This is the small stop that keeps a breaker's latch set until the trip bar turns. The bar is a phenolic moulding, 6 mm in diameter. Take its axis as datum, with the set position horizontal.

The latch is a hardened steel plate 2 mm thick. It presents a vertical face 9.0 mm from the axis, whose lower edge is 0.3 mm below axis level, and pushes straight toward the bar with about 14 N. When the bar turns the catch downwards, the latch must come free after about 6°. On reset the catch swings back up in front of that face, so it can't touch on the way. It slides under load at every trip, 10,000 times, with a little grease. We need 100,000 a year.

Phenolic would wear at a loaded sliding edge, so the catch is a steel plate, blanked from 1.2 mm 16MnCr5 and case hardened. The bar is then moulded over it. A 1.6 mm hole, 1 mm from the axis, fills with resin and locks the plate in.

The plate lies radially, so the latch's push runs almost through the bar's axis and hardly tries to turn it. Its end is 8.85 mm from the axis, leaving 0.13 mm at the corner as it swings in front of the latch.

Thickness sets the release angle. The top edge is 0.6 mm above the axis and the latch's edge 0.3 mm below, so they overlap by 0.9 mm. At 6° the end has dropped 8.85 x sin 6° = 0.92 mm, and the latch is free. The plate is 6 mm wide, so the 2 mm latch always lands on it.

The part in build123d (millimetres):

```python
"""Trip catch."""

from build123d import *

SEAM = 41
LATCH = (-27, 24)
BEAK = (-2.5, 16.7)
BAR = (-38.5, SEAM)
_reach = LATCH[0] + BEAK[0] - BAR[0] - 0.15
CATCH_T, CATCH_HOLES, CATCH_OUTLINE = 1.2, [(1, 0, 1.6)], [(-1.5, -3, 0.6), (_reach, -3, 0.6), (_reach, 3, 0.6), (-1.5, 3, 0.6)]
CUT = Mode.SUBTRACT


def sketch(corners, holes=()):
    area = sum(a[0] * b[1] - a[1] * b[0] for a, b in zip(corners, [*corners[1:], corners[0]]))
    with BuildSketch() as s:
        Polygon(*[c[:2] for c in corners[::1 if area > 0 else -1]], align=None)
        for x, y, *r in corners:
            if any(r):
                fillet(s.vertices().sort_by_distance((x, y, 0))[0], r[0])
        for x, y, d in holes:
            with Locations((x, y)):
                Circle(d / 2, mode=CUT)
    return s.sketch


corners = CATCH_OUTLINE
t = CATCH_T
holes = CATCH_HOLES

with BuildPart() as p:
    extrude(sketch(corners, holes), t / 2, both=True)

result = p.part
```
